The gate driver of a power module plugs onto flat tabs, and thin leads carry the signal on from there. Design the tab. Datum: tab centre line, z from the heat sink, mm.
- Plug: receptacle for a 2.8 x 0.5 tab. It goes 8 down from the tip at z 31.5, needs a stop there, and has a detent 2.3 below the tip.
- Push: 50 N.
- Holder: plastic moulded round the tab from z 3 to 20.85, reaching 2.8 to each side of the centre line.
- Leads: two bare copper wires, 0.5 thick, are hooked in and soldered 6.1 to one side of the centre line, at z 10 and z 7.5.
- Insulating gel covers everything up to z 12.5; the solder joints must lie in it.
- 200,000 a year.

Phosphor bronze strip of 0.5 mm is springy, solders well once tinned, and suits a progressive die at this number.

The blade is 2.8 mm wide with a 1.3 mm detent hole and 0.7 mm corner chamfers. Below it the strip widens to 4 mm. Those shoulders stop the plug, and the wider root stiffens the 10.65 mm that stands free of the holder: it buckles at about 80 N instead of 70 N, against a push of 50 N. The wide root runs down into the plastic.

At the bottom a tail reaches 7.5 mm sideways, out of the holder. Two eyes of 0.8 mm take the leads; they are wider than the strip is thick, so the punches last. The tail's top is at z 11.4, 1.1 mm under the gel's surface.

The model, in build123d:

```python
"""Control tab."""

from build123d import *

TAB_W = 2.8
TAB_T = 0.5
TAB_TOP = 31.5
TAB_HOLE, TAB_HOLE_DROP, TAB_TIP, TAB_R = 1.3, 2.3, 0.7, 0.25
TAB_BLADE, TAB_ROOT_W, TAB_ROOT_Z = 8, 4, 19.5  # the wide root stiffens the blade and stops the plug
TAIL_L, EYE_D, UPPER_EYE, LOWER_EYE = 7.5, 0.8, 10, 7.5  # solder tail under the gel, with an eye for each of the two leads
EYE_X = TAB_W / 2 - TAIL_L
TAB_HOLES = [(TAB_HOLE, (0, TAB_TOP - TAB_HOLE_DROP)), (EYE_D, (EYE_X, UPPER_EYE)), (EYE_D, (EYE_X, LOWER_EYE))]  # detent, solder eyes
TAB_SIDE = [(TAB_W / 2, TAB_ROOT_Z), (TAB_ROOT_W / 2, TAB_ROOT_Z), (TAB_ROOT_W / 2, TAB_TOP - TAB_BLADE),
            (TAB_W / 2, TAB_TOP - TAB_BLADE), (TAB_W / 2, TAB_TOP - TAB_TIP), (TAB_W / 2 - TAB_TIP, TAB_TOP)]
TAB_TAIL = [(x, UPPER_EYE + TAB_W / 2) for x in (-TAB_W / 2, -TAIL_L)] + [(x, LOWER_EYE - TAB_W / 2) for x in (-TAIL_L, TAB_W / 2)]
TAB = TAB_SIDE + [(-x, z) for x, z in reversed(TAB_SIDE)] + TAB_TAIL

with BuildPart() as tab:
    with BuildSketch(Plane.XZ) as blade:
        Polygon(TAB, align=None)
        fillet(blade.vertices(), TAB_R)
        for d, place in TAB_HOLES:
            with Locations(place):
                Circle(d / 2, mode=Mode.SUBTRACT)
    extrude(amount=TAB_T / 2, both=True)

result = tab.part
```
